A counterweight runs up and down inside a square steel tube at 1 m/s, two shifts a day. It must neither rattle nor scrape, and nobody can grease it. Design the piece that guides it; one goes above the stack of weights and one below, 300 a year.

The tube is 112 mm square inside, with 4 mm corner radii. A weld bead up to 1.5 mm high runs down the middle of one wall. Measure from the tube's axis, with x toward one corner and y toward the next. Two M10 rods at x = 9, y = 38 and -38 hold the stack together. A belt 32 mm wide and 4.5 mm thick runs down the axis, its width along y, and must not be touched. The weights are 106 mm square and total 18 kg. The lower piece carries them on the rods' 20 mm washers.

Acetal slides on steel without grease, and it is softer than the tube, so the cheap part wears. I laser-cut it from 10 mm plate.

It is 110 mm square, which leaves 1 mm to each wall and keeps the steel weights about 2 mm off a wall that it touches. The 10 mm corner radii stay clear of the tube's 4 mm ones, so only the flats touch. Each side has a notch in its middle, 20 mm wide and 2 mm deep. This clears the weld bead by 0.5 mm even when the plate lies against that wall, and four notches mean the plate fits whichever wall has the seam.

Plain square weights, 2 mm off the wall, would clear the bead by only 0.5 mm too. Their 11 mm holes and the plate's let a weight shift by up to 1 mm against the plate, so one that sits off-centre would scrape on the bead by 0.5 mm. I therefore ask the weights' designer for the same four notches, 20 mm wide and 2 mm deep, in every weight. A shifted weight then clears the bead by 1.5 mm, and the stack loses only about 0.3 kg. Shifted and twisted as far as the holes allow, a weight comes up to 1.5 mm nearer to the wall at a corner, and still clears it by about 0.5 mm. Wear takes from all these gaps, so change the plates once a notch is worn down to 1.7 mm deep, while about 0.2 mm is left. Until the weights have their notches, set each one 2 mm inside the plates on all four sides before the rods' nuts are tightened.

A 15 x 38 mm window lets the belt pass with 3 mm at each edge. Two 11 mm holes take the rods. The weights press on two 20 mm washers with about 180 N, which is little for acetal.

The part in CadQuery (millimetres):

```python
"""Guide plate."""

import cadquery as cq

SIDES = (-1, 1)
UP = (True, True, False)
BELT_W = 32
GRIP = (57, 160)
GUIDE = 110
GUIDE_T = 10
HANGER = (20, 100, GRIP[1] / 2)
ROD_Y = 38
HANGER_X = -1
ROD_X = HANGER_X + HANGER[0] / 2


def weight_slice(size, corner, t):
    plate = (
        cq.Workplane("XY")
        .box(size, size, t, centered=UP)
        .edges("|Z")
        .fillet(corner)
        .rotate((0, 0, 0), (0, 0, 1), 45)
    )
    slot = cq.Workplane("XY").box(15, BELT_W + 6, t, centered=UP).edges("|Z").fillet(3)
    rods = (
        cq.Workplane("XY")
        .pushPoints([(ROD_X, s * ROD_Y) for s in SIDES])
        .circle(5.5)
        .extrude(t)
    )
    return plate.cut(slot).cut(rods)


# clears the weld bead inside the tube
notches = (
    cq.Workplane("XY")
    .polarArray(GUIDE / 2, 45, 360, 4)
    .rect(4, 20)
    .extrude(GUIDE_T)
)

result = weight_slice(GUIDE, 10, GUIDE_T).cut(notches)
```
